An underwater camera is tilted by a gearmotor in a sealed housing; this shaft carries the motion out into the sea. z = 0 is the housing's outer face, positive inward.

- Outside: two split friction hubs grip it, 11.96 mm bore, each 20 mm wide, centred at z = -48 and -69.
- Two lip seals for a 12 mm shaft, from z = 0 to 10, run directly on it.
- Bearings 6801 (12 x 21 x 5) at z = 14.8 and 27, inner rings pressed on. The inner one takes end load.
- Gearmotor: an 8 mm output with a flat 3.5 mm from its axis. Its tip is at z = 19, and it is locked at z = 23.5.

Torque is 3 N m in use; the hubs slip at 9 N m at most. The sea, at 3 MPa, pushes the shaft inward. Speed is 25 degrees a second. 40 a year.

Sea pressure on a 12 mm shaft makes 3.02 x 113 = 341 N inward, so the shaft needs a shoulder as well as torque strength. A 14.8 mm collar between the bearings rests on the inner one and stands 0.2 mm off the outer one, which therefore carries no end load.

I turn it from 316, since the outer part lives in the sea and the seals run on bare metal. The long end is 11.94 mm, plain and smooth. It passes through seals and hubs without steps, and friction hubs need no key. The bearing seats are 12.005 mm for a light press.

An 8 mm socket, 15 mm deep, takes the motor's output. An M5 set screw through the collar presses on its flat and passes all the torque: at 9 N m, some 4.7 kN on a 1.9 mm lever, to be tested. The shaft's own weakest section, under the outer bearing, has a 2 mm wall and carries 33 MPa of shear.

CAD program (CadQuery, mm):

```python
"""Tilt shaft."""

from math import radians, tan
import cadquery as cq

PLATE_T = 20
TILT_Y = -76
TILT_SHAFT_D = 12
SLIP_HUB_Y = (-28, -7)
POINT = tan(radians(31))  # height of a 118 degree drill's point over its radius

PIN_R = TILT_SHAFT_D / 2 - 0.03
HUB_REACH = PLATE_T / 2 + 2
TILT_BEARING_Z = (14.8, 27)
SET_SCREW_Z = 23.5
COLLAR_R = 7.4

(a, b), tip, journal = TILT_BEARING_Z, TILT_Y - SLIP_HUB_Y[1] - HUB_REACH, 12.005 / 2  # the middle of 12 k5, for bearings 6801
points = [(0, tip), (PIN_R - 0.8, tip), (PIN_R, tip + 2), (PIN_R, a - 1), (journal, a), (journal, a + 5.2), (COLLAR_R, a + 5.2), (COLLAR_R, b), (journal, b), (journal, b + 4.6), (journal - 0.4, b + 5), (0, b + 5)]
shaft = cq.Workplane("XZ").polyline(points).close().revolve(360, (0, 0, 0), (0, 1, 0))

# Blind bore in the end, 8 x 15, countersunk to 8.8
bore = (
    cq.Workplane("XZ", origin=(0, 0, b + 5))
    .polyline([(0, 0), (4.4, 0), (4, -0.4), (4, -15), (0, -15 - POINT * 4)])
    .close()
    .revolve(360, (0, 0, 0), (0, 1, 0))
)

# M5 set screw, through the collar's wall into the bore
set_screw = cq.Workplane("XZ", origin=(0, COLLAR_R + 0.5, SET_SCREW_Z)).circle(5 / 2).extrude(4.5 + 1)

result = shaft.cut(bore).cut(set_screw)
```
